- Closes the rear of a robot joint over its drive board, and lets warm air out while felt keeps dust from the board.
- Datum: the joint's axis where it meets the seam. The seam slopes 12°, rising toward +x.
- The housing's outline is a circle of radius 92, run out to x = −120 with a nose of radius 78. The cap continues it.
- A 1 mm gasket, pressed to 0.85, lies in the seam.
- Four M4 threads in the housing, at (48, ±69) and (−87, ±54).
- The board is 120 mm across; its plugs stand up to 38 mm above the datum.
- Cartons pass 60 mm above the datum.
- People touch it, so no sharp edges.
- 300 a year, two per robot. Tooling at most €10,000.

At 300 a year under that tooling limit, I want a mould that simply opens and shuts. Everything on this cap can therefore be drawn along the joint's axis.

The flank has 1° of draft and the wall is 3 mm. The roof stands 48 mm above the datum, over the plugs and under the cartons. It is a flat band between two shallow facets, with a 10.5 mm round at its edge. Toward the cap's two ends, at +x and −x, the facets fall 9 mm and leave only 1 mm of that round. Alone, this would miss "no sharp edges", with a bare corner of about 103° where hands reach, so a 2 mm round runs along the roof's whole rim. The outer rims of the vent slots and screw wells would be bare too, at about 90°. The mould drawing calls for a 0.5 mm round on each, at the foot of the blade or pin that forms it; the model leaves these small rounds out.

Vents in the side wall would need slides. Instead, seven slots on each flank, 4 mm wide, cut across the rounded edge, where the two mould halves meet and shut them off. There is room behind them for felt.

Four bosses, 12 mm at their base, carry the screws. Each head sits in a tapered well, 4.5 mm above the seam, so that it clamps close to the gasket. PC-ABS takes knocks and comes out of the mould in its colour, with no painting.

The model, in build123d:

```python
"""Shoulder cap. z runs along the joint's axis from the housing's mouth; the brief's datum is at z = 182."""

import math
from types import SimpleNamespace as Sizes
from build123d import *

CLEAR = {3: 3.4, 4: 4.5, 5: 5.5, 6: 6.6, 8: 9, 10: 11, 12: 13.5}
HEAD = {3: 5.5, 4: 7, 5: 8.5, 6: 10, 8: 13, 10: 16, 12: 18}  # ISO 4762
JOINT_GAP = 1
SEAM_SLOPE = 12
GASKET_GAP = 0.85
SEAL_W = 7
CAP_DRAFT = 1
CAP_FLOOR = 4.5
READER_TURN = 30
READER_T = 2
READER_LEAD_ANGLE = 68
BRAKE_LEAD_ANGLE = 285
BEARING_FLOAT = 0.5
BRIDGE_T = 8
BOARD_GAP = 3
CORE_EDGE, CORE_OVER, CORE_RIDGE, BOSS_ROOT, ROOF_ROOT = 1.2, 0.5, 50, 2, 1.5
ROOF_RIM = 2  # the 0.5 mm rounds on the outer rims of slots and wells are on the mould drawing, not in this model
VENTS = 7
BIG = Sizes(name="Arm", bearing=(35, 47, 7), inner=39, shoulder=38, hub=34, ring=33, bore=28, tube=26, tube_wall=2.5, tube_bearing=(25, 32, 4), wall=11, screw=4,
            brake_r=40, brake_seat=19, brake_pcd=66, brake_screw=25, ring_r=25, reader_r=29, reader_lead=38, stack_r=54, post=30, reader_gap=10,
            bridge=(47, 58, 60), leg=25, leg_screw=50, grip=22, pad=(-56, -18, -16, 16), board_r=60, board_hole=24, motor_r=50, motor_lead=4.5, side_way=64.5,
            cores=((2.4, 2.6, 4.5), (-2.4, 2.6, 4.5), (0, -2.9, 5.5)),
            plugs={"centre": ("Power socket", 0, 22, 270), "side": ("Power socket", 40, 7.5, 0), "centre bus": ("Signal socket", 0, -24, 90), "side bus": ("Signal socket", 40, -7.5, 0),
                   "motor": ("Motor socket", -37, 0, 180), "wrists": ("Small power socket", 50, 7.5, 0)})
LITTLE = Sizes(name="Wrist", bearing=(20, 32, 7), inner=23.8, shoulder=21.5, hub=19.5, ring=19, bore=17, tube=16, tube_wall=2, tube_bearing=(15, 21, 4), wall=11, screw=3,
               brake_r=26, brake_seat=11, brake_pcd=43, brake_screw=16, ring_r=16, reader_r=19, reader_lead=25.5, stack_r=33.5, post=20, reader_gap=12,
               bridge=(29, 36.5, 38.5), leg=18, leg_screw=40, grip=14, pad=(-35, -10, -9, 9), board_r=40, board_hole=16, motor_r=30, motor_lead=2.5, side_way=42.5,
               cores=((1.6, 1.7, 3), (-1.6, 1.7, 3), (0, -2.1, 4)),
               plugs={"centre": ("Small power socket", 0, 14.5, 270), "side": ("Small power socket", 26, 5.5, 0), "centre bus": ("Small signal socket", 0, -17.5, 90), "side bus": ("Small signal socket", 26, -6.5, 0),
                      "motor": ("Small motor socket", -22.5, 0, 180), "tool": ("Input socket", 13, -17.5, 90)})
for rear in (BIG, LITTLE):
    rear.bridge_h = rear.post + rear.reader_gap + READER_T
    rear.plugs["anchor"] = ("Tie anchor", rear.board_r - 5, -1, 90)
    for key, name, angle in (("brake", "Brake socket", BRAKE_LEAD_ANGLE), ("motor encoder", "Encoder socket", READER_LEAD_ANGLE), ("output encoder", "Encoder socket", READER_LEAD_ANGLE + READER_TURN)):
        rear.plugs[key] = (name, rear.stack_r * math.cos(math.radians(angle)), rear.stack_r * math.sin(math.radians(angle)), angle)
SHIM_T = 0.2
LARGE = Sizes(name="Shoulder", r=92, length=230, branch_z=98, swell=28, swell_r=78, swell_z=24, seam_z=182, shell=5, edge=10, facet=9, cap_screw=4,
              size=40, ratio=160, efficiency=0.65, average=586, peak=841, tilt=849, od=175, flange=14, pcd=158, count=12, screw=6, screw_l=30, body=140, depth=40, out_z=30, shaft_l=79, bore=46, shaft=55,
              out_d=118, out_pcd=88, out_count=12, out_screw=6, out_screw_l=25, in_d=64, in_pcd=55, in_screw=4, in_screw_l=40,
              stator=115, stack=50, winding=6.5, gap_d=87, rotor=72, torque=8.2, rpm=3200, stack_z=76, wall_z=134, carrier=123, sleeve=146, collar=5, ring=20, brake=7, brake_h=24,
              seal=177, spigot=160, socket=16, band_r=89, band=175, radial=5, radial_l=16, spots=24, key=(12, 8, 25), washer=2, rear=BIG, gear_grams=(3680, 1370, 1330), motor_grams=(1470, 680), brake_grams=(580, 75))
MEDIUM = Sizes(name="Elbow", r=78, length=202, branch_z=86, swell=30, swell_r=62, swell_z=24, seam_z=160, shell=5, edge=9, facet=7, cap_screw=4,
               size=32, ratio=160, efficiency=0.65, average=281, peak=484, tilt=580, od=147, flange=11, pcd=132, count=12, screw=5, screw_l=25, body=117, depth=32.5, out_z=25, shaft_l=65.5, bore=36, shaft=44,
               out_d=97, out_pcd=72, out_count=12, out_screw=5, out_screw_l=25, in_d=54, in_pcd=47, in_screw=4, in_screw_l=20,
               stator=115, stack=25, winding=6.5, gap_d=87, rotor=72, torque=4.3, rpm=4000, stack_z=64, wall_z=97, carrier=121, sleeve=123, collar=5, ring=17, brake=3.5, brake_h=20,
               seal=149, spigot=135, socket=16, band_r=75.5, band=148, radial=5, radial_l=16, spots=18, key=(12, 8, 25), washer=3, rear=BIG, gear_grams=(1740, 960, 870), motor_grams=(919, 367), brake_grams=(480, 60))
SMALL = Sizes(name="Wrist", r=52, length=166, branch_z=75, swell=20, swell_r=42, swell_z=19, seam_z=138, shell=4.5, edge=6, facet=4, cap_screw=3,
              size=20, ratio=160, efficiency=0.65, average=64, peak=120, tilt=187, od=95, flange=8, pcd=84, count=12, screw=3, screw_l=18, body=74, depth=25.5, out_z=19, shaft_l=51.5, bore=21, shaft=26,
              out_d=62, out_pcd=46, out_count=8, out_screw=4, out_screw_l=20, in_d=34, in_pcd=28.5, in_screw=3, in_screw_l=12,
              stator=70, stack=18, winding=5, gap_d=51, rotor=40, torque=1.25, rpm=5600, stack_z=51, wall_z=76, carrier=77, sleeve=78, collar=4, ring=12, brake=1, brake_h=14,
              seal=97, spigot=85, socket=13, band_r=48.5, band=95, radial=4, radial_l=12, spots=14, key=(6, 6, 14), washer=1.5, rear=LITTLE, gear_grams=(570, 310, 270), motor_grams=(271, 113), brake_grams=(150, 20))
for j in (LARGE, MEDIUM, SMALL):  # heights in a joint, from the housing's mouth toward its cap
    j.flange_z = SEAL_W + j.screw + j.flange
    j.seat_z = j.flange_z + j.collar
    j.ring_z = j.seat_z + j.ring
    j.output_z = j.flange_z - j.out_z
    j.input_z = j.output_z - 1 + j.shaft_l
    j.end_z = -JOINT_GAP - j.socket
    j.rear_z = j.wall_z + j.rear.wall
    j.reader_zs = (j.rear_z + j.rear.post, j.rear_z + j.rear.post + j.rear.reader_gap)
    j.bridge_z = j.rear_z + j.rear.bridge_h
    j.board_z = j.bridge_z + BRIDGE_T + BOARD_GAP
    j.bearing_z = j.rear_z - BEARING_FLOAT - j.rear.bearing[2]
    j.hub_screw_z = j.input_z + j.in_screw_l - j.in_screw - 2
    j.face_z = j.output_z - SHIM_T
    j.rated = min(j.average, math.floor(j.torque * j.ratio * j.efficiency))  # what the joint gives all day
    j.speed = round(6 * j.rpm / j.ratio)
KNUCKLE = Sizes(name="Elbow end", r=78, length=216, branch_z=95, swell=0, seam_z=180, shell=5, edge=6, facet=14, cap_screw=4, ring_z=MEDIUM.socket + 5)
UP = (Align.CENTER, Align.CENTER, Align.MIN)
CUT = Mode.SUBTRACT


def sin(degrees):
    return math.sin(math.radians(degrees))


def cos(degrees):
    return math.cos(math.radians(degrees))


def tan(degrees):
    return math.tan(math.radians(degrees))


def polar(r, angle, z=0):
    return (r * cos(angle), r * sin(angle), z)


def rod(d, z0, z1, place=Location(), mode=Mode.ADD):
    with Locations(place * Pos(0, 0, z0)):
        Cylinder(d / 2, z1 - z0, align=UP, mode=mode)


def drafted(d, z0, z1, place, mode=Mode.ADD):
    """A rod that widens upward from the diameter d."""
    with Locations(place * Pos(0, 0, z0)):
        Cone(d / 2, d / 2 + (z1 - z0) * tan(CAP_DRAFT), z1 - z0, align=UP, mode=mode)


def shell_section(j, less=0, z=0):
    """The section of a housing and its cap: the barrel, run out to the swell."""
    r = j.r - less
    with BuildSketch(Plane.XY.offset(z)) as section:
        if j.swell:
            small, x = j.swell_r - less, j.swell_r - j.r - j.swell
            turn = math.degrees(math.acos((r - small) / x))
            on_barrel, on_swell = polar(r, turn)[:2], (x + small * cos(turn), small * sin(turn))
            with BuildLine():
                ThreePointArc((on_barrel[0], -on_barrel[1]), (r, 0), on_barrel)
                Line(on_barrel, on_swell)
                ThreePointArc(on_swell, (x - small, 0), (on_swell[0], -on_swell[1]))
                Line((on_swell[0], -on_swell[1]), (on_barrel[0], -on_barrel[1]))
            make_face()
        else:
            Circle(r, align=None)
    return section.sketch


def seam(j, above=0):
    """The slanted plane between housing and cap."""
    return Plane((0, 0, j.seam_z), (cos(SEAM_SLOPE), 0, sin(SEAM_SLOPE)), (-sin(SEAM_SLOPE), 0, cos(SEAM_SLOPE))).offset(above)


def cap_screws(j, on_skin=False):
    """Where the four cap screws pass the seam, or the points of the skin beside them."""
    deep = 0 if on_skin else j.shell + j.cap_screw / 2 + 0.5
    r, x = (j.swell_r, j.swell_r - j.r - j.swell) if j.swell else (j.r, 0)
    spots = [polar(j.r - deep, s * 55)[:2] for s in (-1, 1)] + [(x + (r - deep) * cos(130), s * (r - deep) * sin(130)) for s in (-1, 1)]
    return [(x, y, j.seam_z + x * tan(SEAM_SLOPE)) for x, y in spots]


def cap_body(j, less, edge, over=0):
    """The drafted flank, less inside the skin, with its rounded edge; over: how far it stands above the roof."""
    with BuildPart() as body:
        extrude(shell_section(j, less - 40 * tan(CAP_DRAFT), j.seam_z - 40), amount=j.length - less + over - j.seam_z + 40, taper=CAP_DRAFT)
        fillet(body.edges().group_by(Axis.Z)[-1], edge - less + over)
    return body.part


def cap_roof(j, less, ridge=0):
    """Cuts the roof: a flat band between two facets."""
    top, middle, band = j.length - less, -j.swell / 2, (0.14 if j is KNUCKLE else 0.36) * j.r
    far = j.r + j.swell / 2
    half = [(band, top), (2 * far - band, top - 2 * j.facet), (2 * far - band, top + 5)]
    with BuildSketch(Plane.XZ) as roof:
        Polygon(*[(middle + x, z) for x, z in half], *[(middle - x, z) for x, z in half[::-1]], align=None)
        if ridge:
            fillet(roof.vertices().group_by(Axis.Y)[1], ridge)
    extrude(roof.sketch, amount=far, both=True, mode=CUT)


def cap_room(j):
    """The room in a cap, between its four screw bosses, with every corner rounded."""
    wall = 0.6 * j.shell
    with BuildPart() as room:
        add(cap_body(j, wall, CORE_EDGE * j.edge, CORE_OVER))
        split(bisect_by=seam(j), keep=Keep.TOP)
        for x, y, z in cap_screws(j):
            drafted(3 * j.cap_screw, z - 5, j.length, Pos(x, y) * Rot(0, 0, math.copysign(90, y)), CUT)
            fillet([edge for edge in room.edges(Select.NEW) if seam(j).to_local_coords(edge.center()).Z > 1], BOSS_ROOT)
        cap_roof(j, wall, CORE_RIDGE)
        fillet(room.edges(Select.NEW), ROOF_ROOT)
    return room.part


def vent_spots(j):
    """The pitch of a cap's vents, and where each lies along x."""
    pitch = round(j.r / 10, 1)
    return pitch, [pitch * (k - 2.5) for k in range(VENTS)]


j = LARGE

pitch, spots = vent_spots(j)
with BuildPart() as cover:
    add(cap_body(j, 0, j.edge, CORE_OVER))  # like the core, it stands over the roof, so that the cut leaves a corner to round all the way
    cap_roof(j, 0, CORE_RIDGE)
    fillet(cover.edges(Select.NEW), ROOF_RIM)  # toward the cap's ends the facets take most of the larger round away
    add(cap_room(j), mode=CUT)
    split(bisect_by=seam(j, GASKET_GAP), keep=Keep.TOP)
    for x, y, z in cap_screws(j):
        rod(CLEAR[j.cap_screw], z - 5, j.length, Pos(x, y), CUT)
        drafted(HEAD[j.cap_screw] + 0.4, z + CAP_FLOOR, j.length + 1, Pos(x, y), CUT)
    if j is not KNUCKLE:  # vents for the drive board, over the edge on both flanks
        with BuildSketch(Plane.XY.offset(j.length - 1.1 * j.edge)) as slots:
            with Locations(*[(x, s * math.sqrt(j.r ** 2 - x ** 2)) for x in spots for s in (-1, 1)]):
                Rectangle(0.44 * pitch, 2.8 * j.edge)
        extrude(slots.sketch, amount=2 * j.edge, taper=-2 * CAP_DRAFT, mode=CUT)

result = cover.part
```
